- Lines the side port of a sun radiometer, where two thin detector wires leave the barrel.
- It must also lock the detector's heat sink to the barrel, so that the optics stay put when the rear cap is off. A spring pushes the sink backward with 20 N at all times, as the cap stands 0.5 mm clear of it.
- Datum: the barrel's axis. The barrel's wall runs from 17.5 to 20 mm radius, with a 10.5 mm hole.
- The sink's wall runs from 14 to 17.4 mm radius, with an 8 mm hole in line.
- A screwed-in socket ends at 23.2 mm radius and keeps the part in.
- The wires together are 2 mm across and must not chafe.
- Sealed, dry space at −30 to 50 °C, warmer in full sun.
- 300 pieces a year.

A stepped pin with a hole through it does both jobs. The 10.44 mm body fills the barrel's hole, and the 7.94 mm nose enters the sink. Each has 0.06 mm of play, so the sink can hardly shift.

The nose is 5 mm long and the sink's wall is 3.4 mm, so it stands 1.6 mm past the inner edge fore and aft. At the sides of the hole the round wall reaches 0.6 mm further in, and the nose is still 1 mm past the edge there. A 4 mm nose would end level with the metal at the sides, where the wires could chafe. The step rests on the sink. The body is 5.6 mm long and ends 0.2 mm short of the socket, which traps it without pressing on it.

Strength is no concern: 20 N on the nose's 26 mm² section is under 1 MPa, at which acetal hardly creeps though the load never lets up. That allows a plastic, and acetal is smooth, insulating and holds its size.

The 5.5 mm bore leaves the wires free to turn as the socket is screwed in. The part is turned from rod and parted off. That alone would leave the bore's outer mouth sharp, just where the wires turn, so a countersink then gives it the 0.3 mm chamfer that the inner mouth has.

CAD program (FreeCAD, mm):

```python
"""Port bush. It pins the heat sink to the barrel, so that the optics stay put when the rear cap is off, and guards the wires.

The step lies on z = 0, which is 17.4 mm from the barrel's axis; z points outward, to the socket.
"""

import FreeCAD as App
import Part
from FreeCAD import Vector

LEAD_IN = 0.5
GLAND_WASHER_T = 1.5
BAFFLE_D = 34.8
SINK_PORT_D = 8
BUSH_D, BUSH_BORE, BUSH_NOSE = 10.5, 5.5, 5     # the nose passes the sink's inner edge all round
SADDLE_DROP = 29
TUBE_SOCKET_L = 7
GLAND_GAP = 0.8 * GLAND_WASHER_T


def half_section(*points):
    """(radius, z) corners of a turned piece."""
    corners = [Vector(x, 0, z) for x, z in points]
    return Part.makePolygon(corners + corners[:1])


BUSH_L = SADDLE_DROP + GLAND_GAP - TUBE_SOCKET_L - BAFFLE_D / 2 - 0.2

bore, nose, r = BUSH_BORE / 2, SINK_PORT_D / 2 - 0.03, BUSH_D / 2 - 0.03
profile = half_section((bore, -BUSH_NOSE + 0.3), (bore + 0.3, -BUSH_NOSE),
                       (nose - LEAD_IN, -BUSH_NOSE), (nose, -BUSH_NOSE + LEAD_IN),
                       (nose, 0), (r - 0.3, 0), (r, 0.3), (r, BUSH_L),
                       (bore + 0.3, BUSH_L), (bore, BUSH_L - 0.3))      # both mouths of the bore are eased for the wires
bush = Part.makeSolid(profile.revolve(Vector(0, 0, 0), Vector(0, 0, 1), 360))

result = bush
Part.show(result)
```
